At the end of our robot's feeler arm, a vertical spindle carries the wheel that rolls along the load. Operators slide and turn this spindle to change the wheel's height. Design the piece that joins arm and spindle.

The datum is where the spindle's axis meets the axis of the clamp knob.
- Spindle: 24.9 across, vertical.
- Arm: a 40 × 40 × 3 steel tube, ending 25 from the datum, with its middle 7.5 above.
- Clamp: an M10 stud at right angles to the arm. Its 44 mm square nut plate sits 25 from the datum and has four M5 screws on a 30 mm square.

The wheel pushes with 250 N, at most 197 above the datum. One per machine, 300 machines a year, indoors.

Both neighbours sit 25 mm from the spindle's axis, so 50 mm square bar gives both seats without milling. I saw S235 bar to 55 mm and weld it to the arm. Its top is then level with the tube's, 27.5 mm above the clamp.

The wheel's worst moment is 250 × 0.197 = 49 Nm. Spread over 55 mm of bore, it presses near the ends with about 49 / 0.037 = 1.3 kN, which is light for steel on steel.

The bore is 25 mm, so the spindle has 0.1 mm of play and slides by hand; the clamp takes this up. An 11 mm cross hole lets the stud through. Four M5 threads, 10 mm deep, hold its nut plate, and they end clear of the bore.

The part in CadQuery (millimetres):

```python
"""Feeler block. The origin lies on the spindle's axis, 200.5 below the datum; z is up, the arm joins at -x and the clamp at +y."""

import cadquery as cq

PITCH = {3: 0.5, 4: 0.7, 5: 0.8, 6: 1, 8: 1.25, 10: 1.5, 12: 1.75, 20: 2.5}
CLEAR = {3: 3.4, 4: 4.5, 5: 5.5, 6: 6.6, 8: 9, 10: 11, 12: 13.5}
SIDES = (1, -1)


def tapped(d, depth):
    """Blind tapped holes, drilled three pitches deeper."""
    core, deep = (d - PITCH[d]) / 2, depth + 3 * PITCH[d]
    return (
        cq.Workplane("XY")
        .polyline([(0, 0), (d / 2, 0), (d / 2, -depth), (core, -depth), (core, -deep), (0, -deep - 0.6 * core)])
        .close()
        .revolve(360, (0, 0, 0), (0, 1, 0))
    )


BLOCK_Z = (173, 228)
CLAMP_SCREWS = [(s * 15, t * 15) for s in SIDES for t in SIDES]

end = (
    cq.Workplane("XY", origin=(0, 0, BLOCK_Z[0]))
    .rect(50, 50)
    .circle(25 / 2)
    .extrude(BLOCK_Z[1] - BLOCK_Z[0])
)
clamp_hole = (
    cq.Workplane("XZ", origin=(0, 25, sum(BLOCK_Z) / 2))
    .circle(CLEAR[10] / 2)
    .extrude(25)
)
end = end.cut(clamp_hole)
for x, z in CLAMP_SCREWS:
    end = end.cut(tapped(5, 10).translate((x, 25, sum(BLOCK_Z) / 2 + z)))

result = end
```
